Four of these carry a 0.85 kg bench centrifuge, 40,000 a year, and keep it from creeping while its rotor runs at 46 Hz; for that the unit should sway on them at under 35 Hz. Each sits under a flat steel plate, round a rigid spacer 4.5 mm across and 4 mm long that hangs from the plate; below the spacer come a 7 mm washer and a screw head, ending 6.9 mm under the plate and never to touch the bench. The bench is smooth and at times wet with water or ethanol.

Soft natural rubber, 40 Shore A, grips a smooth bench and gives the sideways softness asked for. It is compression moulded, parted at its flat top.

The foot is 8 mm high, so the screw head stays 1.1 mm off the bench. It widens from 17.5 mm at the bottom to 19 mm at the plate.

An 11 mm recess from below takes washer and head. It leaves a floor 4.8 mm thick round the 4.5 mm hole. The spacer is only 4 mm long, so the washer squeezes the floor by 0.8 mm and holds the foot, while the spacer takes the screw's full pull.

The recess also leaves a ring of rubber as the standing face, which softens the foot sideways. I estimate sway at 33 Hz; that is close to the limit and has to be tested.

CAD program (build123d, mm):

```python
"""Foot, standing on z = 0, with the plate at z = 8. 40 Shore A: by estimate, the unit sways at 33 Hz and rocks at 75 Hz or more; the rotor runs between the two, at 46 Hz."""

from build123d import *

UP = (Align.CENTER, Align.CENTER, Align.MIN)
FOOT_D = 19
FOOT_H = 8
FOOT_RECESS_D, FOOT_FLOOR = 11, 4.8
SPACER_D = 4.5

with BuildPart() as foot:
    Cone(FOOT_D / 2 - 0.75, FOOT_D / 2, FOOT_H, align=UP)
    fillet(foot.edges().sort_by(Axis.Z)[0], 1.5)
    Cone(FOOT_RECESS_D / 2 + 0.2, FOOT_RECESS_D / 2, FOOT_H - FOOT_FLOOR, align=UP, mode=Mode.SUBTRACT)
    Cylinder(SPACER_D / 2, FOOT_H, align=UP, mode=Mode.SUBTRACT)

result = foot.part
```
